Inside a sealed control box, one tray carries the electronics and spreads about 44 W of heat to four posts. x is across, y forward.

It is lowered through an opening with corners (0, -321), (±121, -215), (±121, -48), (±70, 8). Posts: M5 at (±104, -180) and (±104, -56). Modules stand on two M4 screws each, spaced along x:
- drivers, 84 apart: (±52, -88), (-20, -38)
- contactors, 52 apart: (-48, -215), (0, -262), each 28 deep
- fuse block, 72 apart: (40, -215)
- chopper, 52 apart: (62, -38)

A circuit board at (0, -152) stands on four pressed-in standoffs, 4.2 across, at ±50, ±33 from its middle. All of it weighs under 1 kg. 25 a year.

The job is conduction, so I use a flat 6061 plate and leave it bare. At 4 mm it spreads heat sideways to the posts and gives an M4 screw more than five turns of thread. All seven modules can then be fixed from above, without nuts in a closed box.

The outline follows the opening 2 mm inside it, so the loaded tray drops straight in. At the rear it ends 4 mm behind the last contactor. There is a 120 x 48 opening under the circuit board.

It is laser-cut, then tapped for the 14 module screws and drilled to 4.2 for the standoffs. The post holes are 5.5, which lets the tray settle on all four posts.

The model, in CadQuery:

```python
"""Tray. Carries the electrics and spreads the drivers' heat"""

import cadquery as cq

CLEAR = {3: 3.4, 4: 4.5, 5: 5.5, 6: 6.6, 8: 9.0}
LID = ((0, -350), (143, -225), (143, -40), (80, 30), (-80, 30), (-143, -40), (-143, -225))
BOX_INSET = 8
BOX_RIM = 22
BOX_X = LID[1][0] - BOX_INSET
HEAT_POSTS = [(s * 104, y) for s in (1, -1) for y in (-180, -56)]  # hold box and tray, and lead the drivers' heat out of the box
TRAY_T = 4
BOARD_Y = -152
BOARD_HOLE = (50, 33)
DRIVER, DRIVERS = (72, 44, 28), ((-52, -88), (52, -88), (-20, -38))
CONTACTOR, CONTACTORS = (40, 28, 34), ((-48, -215), (0, -262))
FUSES = (60, 36, 30)
FUSES_AT = (40, -215)
FOOT_HOLE = 6
CHOPPER, CHOPPER_AT = (40, 28, 28), (62, -38)


def both(x, y):
    return [(x, y), (-x, y)]


def corners(x, y):
    return both(x, y) + both(x, -y)


def foot_holes(size, about=(0, 0)):
    """The two screws of a bought module."""
    return [(about[0] + x, about[1]) for x, _ in both(size[0] / 2 + FOOT_HOLE, 0)]


BOARD_SCREWS = [(x, BOARD_Y + y) for x, y in corners(*BOARD_HOLE)]
MODULES = [*((DRIVER, spot) for spot in DRIVERS), *((CONTACTOR, spot) for spot in CONTACTORS), (FUSES, FUSES_AT), (CHOPPER, CHOPPER_AT)]

window = (
    cq.Workplane("XY")
    .box(120, 48, TRAY_T, centered=(True, True, False))
    .edges("|Z")
    .fillet(8)
    .translate((0, BOARD_Y, 0))
)

result = (
    cq.Workplane("XY")
    .polyline(LID)
    .close()
    .offset2D(-(BOX_RIM + 2))
    .extrude(TRAY_T)
    .edges("|Z")
    .fillet(8)
    .moveTo(0, CONTACTORS[1][1] - CONTACTOR[1] / 2 - 4 - BOX_X / 2)
    .rect(2 * BOX_X, BOX_X)
    .cutThruAll()
    .pushPoints(HEAT_POSTS)
    .circle(CLEAR[5] / 2)
    .cutThruAll()
    .cut(window)
    .pushPoints(BOARD_SCREWS)
    .circle(4.2 / 2)
    .cutThruAll()
    .pushPoints([point for size, spot in MODULES for point in foot_holes(size, spot)])
    .circle(4 / 2)
    .cutThruAll()
)
```
